- It centres and drives the rear of a wire reel on a horizontal spindle.
- Datum: the reel's rear face, 220 mm across. In it is a 60° conical seat, 80 mm at the mouth and 17 mm deep, and a hole of 11.5 mm, 13 mm deep, at radius 80 mm.
- The reel may be touched only in its conical seats and in that hole.
- The spindle is 45.03 mm across, for a press fit in a 45 mm bore, with a 14 mm parallel key. Its shoulder is 22 mm behind the datum, and a fixed seal cap begins 28 mm behind it.
- A spring presses the reel on with 8 kN.
- Torque 24 N m, at peaks 71 N m, in both directions; up to 1750 rpm.
- Oily, abrasive mist.
- 60 pieces a year.

The cone does most of the driving. 8 kN on a 60° cone gives 16 kN across its face. At a friction of 0.1 and a mean radius of 35 mm it holds about 56 N m. That covers the running torque but not the 71 N m peak, so a 10 mm pin at radius 80 mm enters the reel's hole and stops it from creeping.

The cone is 16 mm long, 1 mm less than its seat. The disc behind it stands 1.5 mm off the reel, so only the cone locates. The disc is 220 mm across and 20.5 mm thick, which gives the pin a long press fit.

It is turned from C45, with seat and bore in one chucking so that they run true. Then it is keyed, reamed for the pin, and nickel plated against the mist, with bore and pin hole plugged so that the plating does not tighten their press fits. The pin is pressed in, and the part is balanced with it for 1750 rpm. It is pressed on the spindle up to the shoulder, 6 mm clear of the seal cap.

The part in FreeCAD (millimetres):

```python
"""Turntable. The spindle's axis is z. The datum, the reel's rear face, lies at z = -210, and the rear is toward +z."""

import math
import FreeCAD as App
import Part
from FreeCAD import Vector

Z = Vector(0, 0, 1)
PRESS = 0.03
GEAR_BORE = 45
GEAR_KEY = 14
GEAR_KEYWAY = GEAR_BORE / 2 + 3.8
PIN_D = 10
REEL_D = 220
PACK_X = (-415, -235)
REEL_FLANGE = 25
REEL_SEAT = PACK_X[1] + REEL_FLANGE
CONE_D, CONE_L, CONE_ANGLE, REEL_GAP = 80, 16, 30, 1.5  # a reel sits on two cones in its flanges, too steep to stick, and touches nothing else but the pin
TURNTABLE_X = (REEL_SEAT - CONE_L, REEL_SEAT + 22)
REEL_BORE = GEAR_BORE
REEL_PIN = Vector(80, 0, TURNTABLE_X[1])
DOWEL_L = 32


def revolved(profile):
    """Revolves corners given as (diameter, z) about the z axis."""
    points = [Vector(d / 2, 0, z) for d, z in profile]
    face = Part.Face(Part.makePolygon(points + points[:1]))
    return face.revolve(Vector(0, 0, 0), Z, 360)


def cone_d(depth):
    """The diameter of a reel's cone so far inside its face."""
    return CONE_D - 2 * depth * math.tan(math.radians(CONE_ANGLE))


bottom, top = TURNTABLE_X
shoulder = REEL_SEAT + REEL_GAP
chamfer = 1

table = revolved([
    (0, bottom),
    (cone_d(CONE_L), bottom),
    (cone_d(-REEL_GAP), shoulder),
    (REEL_D - 2 * chamfer, shoulder),
    (REEL_D, shoulder + chamfer),
    (REEL_D, top - chamfer),
    (REEL_D - 2 * chamfer, top),
    (0, top),
])
bore = revolved([
    (0, bottom),
    (REEL_BORE, bottom),
    (REEL_BORE, top - chamfer),
    (REEL_BORE + 2 * chamfer, top),
    (0, top),
])
keyway = Part.makeBox(GEAR_KEYWAY, GEAR_KEY, top - bottom, Vector(0, -GEAR_KEY / 2, bottom))
pin_hole = Part.makeCylinder((PIN_D - PRESS) / 2, DOWEL_L, REEL_PIN, -Z)

result = table.cut(bore).cut(keyway).cut(pin_hole).removeSplitter()
Part.show(result)
```
